The thin cup of a strain wave gear has a boss 40 mm across and 5.3 mm thick with a 20 mm bore, which this part centres on the output hub and presses against it over a diamond-coated friction shim, so that friction carries 137 N m, the gear's repeated peak. Measured from the boss's inner face toward the hub, the hub's own 20 mm bore runs from 5.45 to 14 mm, with eight M4 threads on 30 mm round it; on the other side a motor shaft turns at 3000 rpm, its 20 mm sleeve ending at -4.7 mm and a screw head 8.5 mm wide reaching to +0.3 mm. It runs in grease, and 600 a year are wanted.

Two jobs, centring and clamping, fit in one turned piece of C45: a spigot with a flange.

The spigot is 19.98 mm across and 13 mm long. It passes the boss and goes 7.5 mm into the hub's bore, 1 mm short of its end, so the flange always seats first.

The flange covers the whole 40 mm boss and spreads the load of eight M4 screws, about 28 kN together, over the cup's thin metal. At 15 mm from the axis that load needs a friction of 0.33 to carry 137 N m; a diamond-coated shim gives about 0.5, bare steel only about 0.15. It is only 3 mm thick, because the shaft's sleeve spins 4.7 mm away; 1.7 mm of gap remains.

The shaft's screw head would run into a solid spigot. A pocket 12 mm wide and 6 mm deep in the back swallows it, with 1.75 mm round the head and 2.7 mm over it. The clearance holes are 4.5 mm, so the spigot does the centring and not the screws.

CAD program (FreeCAD, mm):

```python
"""Cup clamp. z = 0 is the back of the flange and z runs toward the hub; the boss's inner face lies at z = 3."""

import math
import FreeCAD as App
import Part
from FreeCAD import Vector

FIT = 0.02
CLEAR = {3: 3.4, 4: 4.5, 5: 5.5, 6: 6.6, 25: 25.5}
BOSS_D = 40
BOSS_BORE = 20
BOSS_PCD = 30
CLAMP_T, CLAMP_L, CLAMP_ROOM = 3, 16, 12
CUP_SCREWS = 8


def section(corners):
    """The half section of a turned piece, from corners (diameter, z) or (diameter, z, chamfer)."""
    plain, points = [Vector(c[0] / 2, 0, c[1]) for c in corners], []
    for k, (corner, p) in enumerate(zip(corners, plain)):
        if len(corner) == 2:
            points.append(p)
        else:
            for q in plain[k - 1], plain[(k + 1) % len(plain)]:
                points.append(p + (q - p) * (corner[2] / (q - p).Length))
    return points


def turned(corners):
    points = section(corners)
    profile = Part.Face(Part.makePolygon(points + points[:1]))
    return Part.makeSolid(profile.revolve(Vector(0, 0, 0), Vector(0, 0, 1), 360))


CLAMP = [(0, CLAMP_L), (BOSS_BORE - FIT, CLAMP_L, 0.5), (BOSS_BORE - FIT, CLAMP_T), (BOSS_D, CLAMP_T, 0.4), (BOSS_D, 0, 0.4), (CLAMP_ROOM, 0),
         (CLAMP_ROOM, CLAMP_ROOM / 2), (0, CLAMP_ROOM / 2)]  # its spigot centres the cup on the hub

holes = []
for k in range(CUP_SCREWS):
    angle = 2 * math.pi * k / CUP_SCREWS
    base = Vector(BOSS_PCD / 2 * math.cos(angle), BOSS_PCD / 2 * math.sin(angle), -1)
    holes.append(Part.makeCylinder(CLEAR[4] / 2, CLAMP_T + 2, base))

clamp = turned(CLAMP).cut(holes)

result = clamp
Part.show(result)
```
